At each arm end of a 0.1 kg toy drone, an upper and a lower guard keep the propellers off walls; 200,000 of this upper one are needed a year, and it must fit either arm. Take the arm end's middle on its seam as datum, x outboard: the guard sits on a flat at z = 4 with two 2.05 mm holes at x = 8.4, y = ±4 and a 3.6 mm bore between them, whose floor is at z = -1.7, and meets the lower guard at z = -1.5, where 1.4 x 10 mm screws come up at (8.4, 0) and (32.7, ±20.6) from heads at z = -7.2, and 1.5 mm pins 2.5 mm long stand at x = 13 and 38.6. The upper propeller, 60 mm in radius, turns about y = 19.5 or -19.5 with its blades between z = 19.5 and 28.5. A wall at 1 m/s brings 50 mJ, shared by the two guards, and nothing may reach beyond x = 81.5, which keeps the drone 335 mm wide.

Energy, not force, is what this guard has to absorb, so it is a light PP spring. Three ribs, 1.3 mm wide and 3.2 mm deep, fan out at 30° to each side. They run flat under the blades, then curve up from 55 mm out to a rim at z = 28, level with the propeller and about 10 mm outside its tips at the nearest. The reach is 81.5 mm.

A shallower brace crosses the ribs 38.6 mm out. Screwed posts where it meets the outer ribs tie the two guards into one deeper frame. The posts over the pins stop 0.2 mm short of the joint, so the root screw clamps the plate on its flat. Two 2 mm pegs stop the guard turning.

Everything draws vertically with 0.6 to 0.7° of draft. The shape is symmetrical about its middle rib, so one mould serves both arms.

The model, in build123d:

```python
"""Upper guard. The boss in the mount and the pinned posts stop short, so that the root screw clamps both plates on the mount."""

import math
from build123d import *

DRAFT, CORE_DRAFT = 1, 0.7  # degrees: on walls, and on bosses and core pins
PLAY = 0.2  # between mouldings, a side
SMALL_PILOT = 1.1
SMALL_BOSS = 3.2
MOUNT_X = 8.4
MOUNT_Y = 4
MOUNT_H = 4
PEG = 2
GUARD_Z, GUARD_DEPTH, GUARD_RIB, GUARD_DRAFT = MOUNT_H, 3.2, 1.3, 0.6
GUARD_KNEE, GUARD_BEND, GUARD_TOP, GUARD_RIM, GUARD_CORNER = 55, 23.4, 28, 1.3, 2.6
GUARD_FAN, GUARD_FOCUS = 30, -3  # the ribs fan out from a point just inboard of the arm end's middle
GUARD_ROOT, GUARD_FORK, GUARD_BRACE, BRACE_T = 6.2, 14.4, 38.6, 1.4
GUARD_POSTS, GUARD_JOINT = [13, GUARD_BRACE], -1.5  # x of the pinned posts on the middle rib; where the two guards' posts meet
GUARD_POST = 3.1
GUARD_PIN = (1.5, 2.5)  # diameter, length


def slope(degrees):
    return math.tan(math.radians(degrees))


def inset(outline, by):
    """The outline with every side moved inward."""
    sides = list(zip(outline, outline[1:] + outline[:1]))
    turn = math.copysign(1, sum(a[0] * b[1] - b[0] * a[1] for a, b in sides))
    normals = [Vector(a[1] - b[1], b[0] - a[0]).normalized() * turn for a, b in sides]
    moves = [(m + n) * (by / (1 + m.dot(n))) for m, n in zip(normals[-1:] + normals, normals)]
    return [(x + move.X, y + move.Y) for (x, y), move in zip(outline, moves)]


def tiers(*levels):
    """A faceted solid through (height, outline) levels."""
    return Solid.make_loft([Wire.make_polygon([(x, y, z) for x, y in outline]) for z, outline in levels], ruled=True)


def block(outline, z0, z1, draft=DRAFT):
    """A rib, pad or pocket with this outline at z0, which narrows by its draft toward z1."""
    return tiers((z0, outline), (z1, inset(outline, abs(z1 - z0) * slope(draft))))


def post(x, y, z0, z1, d, draft=CORE_DRAFT):
    """A boss, peg or hole, d across at z0, which narrows by its draft toward z1."""
    base, height = Plane((x, y, z0), z_dir=(0, 0, z1 - z0)), abs(z1 - z0)
    return Solid.make_cone(d / 2, d / 2 - height * slope(draft), height, base) if draft else Solid.make_cylinder(d / 2, height, base)


def pilot(x, y, z0, z1, d, draft=CORE_DRAFT):
    """A cored hole, d across at half its depth, with a lead-in at its mouth z0."""
    return post(x, y, z0, z1, d + abs(z1 - z0) * slope(draft), draft).fuse(post(x, y, z0, z0 + math.copysign(0.3, z1 - z0), d + 0.4, 40))


def guard_dish():
    """The dish that ribs and rim are cut from: flat by the arm end, curving up round the propeller."""
    centre, top = GUARD_Z + GUARD_DEPTH + GUARD_BEND, GUARD_TOP + 1
    inner, outer = GUARD_BEND, GUARD_BEND + GUARD_DEPTH
    ends = [(GUARD_KNEE + math.sqrt(r * r - (centre - top) ** 2), top) for r in (inner, outer)]
    with BuildPart() as dish:
        with BuildSketch(Plane.XZ):
            with BuildLine():
                Polyline((GUARD_KNEE, centre - inner), (0, centre - inner), (0, centre - outer), (GUARD_KNEE, centre - outer))
                TangentArc((GUARD_KNEE, centre - inner), ends[0], tangent=(1, 0))
                TangentArc((GUARD_KNEE, centre - outer), ends[1], tangent=(1, 0))
                Line(*ends)
            make_face()
        revolve(axis=Axis.Z)
    return dish.part


def guard_fan(x, offset=0):
    """A point on the outer rib's middle line, or offset outside it."""
    return x, (x - GUARD_FOCUS) * slope(GUARD_FAN) + offset / math.cos(math.radians(GUARD_FAN))


def rounded_top(solid, radius):
    """Rounds the two long edges of a solid's top."""
    edges = solid.faces().sort_by(Axis.Z)[-1].edges().filter_by(lambda edge: abs(edge.tangent_at(0.5).X) > 0.8 and edge.length > 20)
    return solid.fillet(radius, edges)


def guard_half():
    """Three ribs, the cross brace, the rim and the root plate."""
    half, far = GUARD_RIB / 2, GUARD_KNEE + 1.4 * GUARD_BEND
    with BuildSketch() as inner:
        Polygon((GUARD_FOCUS + (half - guard_fan(GUARD_FOCUS, -half)[1]) / slope(GUARD_FAN), half), (far, half), guard_fan(far, -half), align=None)
        Circle(GUARD_BRACE - GUARD_RIB * 0.7, mode=Mode.INTERSECT)
        Circle(GUARD_FORK, mode=Mode.SUBTRACT)
        fillet(vertices(), 1.2)
    with BuildSketch() as outer:
        Polygon((GUARD_FORK, half), (far, half), guard_fan(far, -half), guard_fan(GUARD_FORK, -half), align=None)
        Circle(GUARD_BRACE + GUARD_RIB * 0.7, mode=Mode.SUBTRACT)
        fillet(vertices(), 1.2)
    windows = [Solid.extrude_taper(inner.face(), (0, 0, GUARD_DEPTH + 1), GUARD_DRAFT),
               rounded_top(Solid.extrude_taper(outer.face(), (0, 0, GUARD_TOP - GUARD_RIM - GUARD_Z + 0.1), GUARD_DRAFT), GUARD_CORNER - GUARD_RIM - 0.2)]
    with BuildSketch() as brace:  # it is shallower than the ribs
        Polygon((GUARD_FORK, half + 0.1), (far, half + 0.1), guard_fan(far, -half - 0.1), guard_fan(GUARD_FORK, -half - 0.1), align=None)
        Circle(GUARD_BRACE + 3, mode=Mode.INTERSECT)
        Circle(GUARD_BRACE - 3, mode=Mode.SUBTRACT)
    windows += [Solid.extrude(brace.face(), (0, 0, GUARD_DEPTH - BRACE_T + 0.1))]
    outline = [guard_fan(GUARD_ROOT, half), guard_fan(far, half)]
    with BuildPart() as guard:
        add(guard_dish())
        add(rounded_top(block([*outline, *[(x, -y) for x, y in reversed(outline)]], GUARD_Z - 0.1, GUARD_TOP, -GUARD_DRAFT), GUARD_CORNER), mode=Mode.INTERSECT)
        add([Pos(Z=GUARD_Z - 0.1) * cut for window in windows for cut in (window, window.mirror(Plane.XZ))], mode=Mode.SUBTRACT)
        add([post(MOUNT_X, y, GUARD_Z, 0.8, PEG, CORE_DRAFT) for y in (-MOUNT_Y, MOUNT_Y)])
    return guard.part


def guard_ties():
    """Where the brace meets the outer ribs: the posts there are screwed together."""
    fan = math.radians(GUARD_FAN)
    turn = fan + math.asin(-GUARD_FOCUS * math.sin(fan) / GUARD_BRACE)
    return [(GUARD_BRACE * math.cos(turn), way * GUARD_BRACE * math.sin(turn)) for way in (-1, 1)]


face, (pin, _) = GUARD_Z + GUARD_DEPTH, GUARD_PIN
with BuildPart() as guard:
    add(guard_half())
    add([post(x, y, face, GUARD_JOINT, SMALL_BOSS + 0.2, CORE_DRAFT) for x, y in guard_ties()])
    add(post(MOUNT_X, 0, GUARD_Z, GUARD_JOINT, SMALL_BOSS, CORE_DRAFT))
    add([pilot(x, y, GUARD_JOINT, face - 1.2, SMALL_PILOT) for x, y in [*guard_ties(), (MOUNT_X, 0)]], mode=Mode.SUBTRACT)
    add([post(x, 0, face, GUARD_JOINT + PLAY, GUARD_POST + 0.2, CORE_DRAFT) for x in GUARD_POSTS])
    add([pilot(x, 0, GUARD_JOINT + PLAY, face - 1.2, pin) for x in GUARD_POSTS], mode=Mode.SUBTRACT)

result = guard.part
```
